We need the piece that stays on a robot's forearm and receives a detachable hand. Datum: centre of the forearm's face, z toward the hand, y to its back.

Forearm: a 31.5 mm centring boss, six M4 threads on a 51 mm circle with the first on the x axis, and a 3 mm dowel at y 25.5. The M4 screws have DIN 965 heads.

Hand: its neck has a 40 mm bore, free up to z 14, where screw heads hang down, and stands at z 2.5 on a ring 41 to 48.4 mm across. Four M3 screws come in radially through the neck at 45° to the axes, at z 6.8. A 10 mm connector barrel enters along y at z 11 from the back and must set which way round the hand goes on.

Worst load: 80 N across the hand in y, 198 mm up. Indoors, dry. 1,000 a year.

The piece must centre, clock and hold a hand that bends it with 80 N × 198 mm, or 16 N m. It is nearly all round, so I turn it from 6061-T6, then mill, tap and anodise it.

A 39.94 mm spigot, 11 mm high over all, fits the neck's bore. With the 31.5 mm bore it leaves a 4.2 mm wall, over eight pitches of M3 thread. Tipping about the neck's rim, the two far screws share 16 N m / 39 mm, about 410 N.

The plate is 60 mm across and 2.5 mm thick. The M4 heads lie partly under the neck, so each countersink starts in a bore 8 mm wide and 0.35 mm deep, which keeps the head 0.15 mm below the seat. A notch 10.1 mm wide, open at the top, takes the connector's barrel and lets the hand on one way only. A small nick in the plate's edge marks one radial screw.

The part in FreeCAD (millimetres):

```python
"""Wrist flange."""

import math
import FreeCAD as App
import Part
from FreeCAD import Vector

UP = Vector(0, 0, 1)
CLEAR = {1.6: 1.8, 2: 2.2, 2.5: 2.7, 3: 3.4, 4: 4.5}
LEAD_IN = 0.3  # at the mouth of a fit
FLANGE_D, FLANGE_T, FLANGE_PCD = 60, 2.5, 51
FLANGE_SINK_D, FLANGE_SINK_DEEP = 8, 0.35  # a bore over each countersink keeps the head 0.15 under the neck's seat
MARK_D, MARK_DEEP = 1.5, 0.2  # a nick in the flange's edge, under the last radial screw
SPIGOT_D = 40
SPIGOT_BORE = 31.5
SPIGOT_Z = 11
SPIGOT_PLAY = 0.06
FLANGE_PIN = 3  # hole at the back for the forearm's dowel
RADIAL_Z, RADIAL_TURNS = 6.8, (45, 135, 225, 315)
PORT_Z = 11
PORT_PLAY = 0.1
M8_THREAD = 10


def turned(profile):
    """Revolves a profile of (diameter, z) about z."""
    points = [Vector(0, d / 2, z) for d, z in profile]
    face = Part.Face(Part.makePolygon(points + points[:1]))
    return face.revolve(Vector(0, 0, 0), UP, 360)


def spot(turn, r, z):
    return Vector(r * math.cos(math.radians(turn)), r * math.sin(math.radians(turn)), z)


def drill(d, at, z0, z1):
    return Part.makeCylinder(d / 2, z1 - z0, Vector(at.x, at.y, z0), UP)


def radial(d, turn, r, depth):
    return Part.makeCylinder(d / 2, depth, spot(turn, r, RADIAL_Z), spot(turn, -1, 0))


FLANGE_SCREWS_AT = [spot(60 * k, FLANGE_PCD / 2, 0) for k in range(6)]
MARK_AT = spot(RADIAL_TURNS[-1], (FLANGE_D + MARK_D) / 2 - MARK_DEEP, 0)
FLANGE_PROFILE = [(SPIGOT_BORE, 0.5), (SPIGOT_BORE + 1, 0), (FLANGE_D - 0.6, 0), (FLANGE_D, 0.3), (FLANGE_D, FLANGE_T - 0.3), (FLANGE_D - 0.6, FLANGE_T), (SPIGOT_D - SPIGOT_PLAY, FLANGE_T),
                  (SPIGOT_D - SPIGOT_PLAY, SPIGOT_Z - 0.5), (SPIGOT_D - SPIGOT_PLAY - 1, SPIGOT_Z), (SPIGOT_BORE, SPIGOT_Z)]
KEYWAY_W, KEYWAY_Z = M8_THREAD + PORT_PLAY, PORT_Z - M8_THREAD / 2 - 0.5

flange = turned(FLANGE_PROFILE)
flange = flange.cut(Part.makeBox(KEYWAY_W, SPIGOT_D, SPIGOT_Z - KEYWAY_Z + 1, Vector(-KEYWAY_W / 2, 0, KEYWAY_Z)))
flange = flange.cut(drill(MARK_D, MARK_AT, -1, FLANGE_T + 1))

sink_z = FLANGE_T - FLANGE_SINK_DEEP
sink_h = (FLANGE_SINK_D - CLEAR[4]) / 2  # 90 degree countersink
for at in FLANGE_SCREWS_AT:
    flange = flange.cut(drill(CLEAR[4], at, -1, FLANGE_T + 1))
    flange = flange.cut(Part.makeCone(CLEAR[4] / 2, FLANGE_SINK_D / 2, sink_h, Vector(at.x, at.y, sink_z - sink_h), UP))
    flange = flange.cut(drill(FLANGE_SINK_D, at, sink_z, FLANGE_T + 1))

flange = flange.cut(drill(FLANGE_PIN, Vector(0, FLANGE_PCD / 2, 0), -1, FLANGE_T + 1))
for turn in RADIAL_TURNS:
    flange = flange.cut(radial(3, turn, SPIGOT_D / 2 + LEAD_IN, (SPIGOT_D - SPIGOT_BORE) / 2 + 0.2 + LEAD_IN))

result = flange
Part.show(result)
```
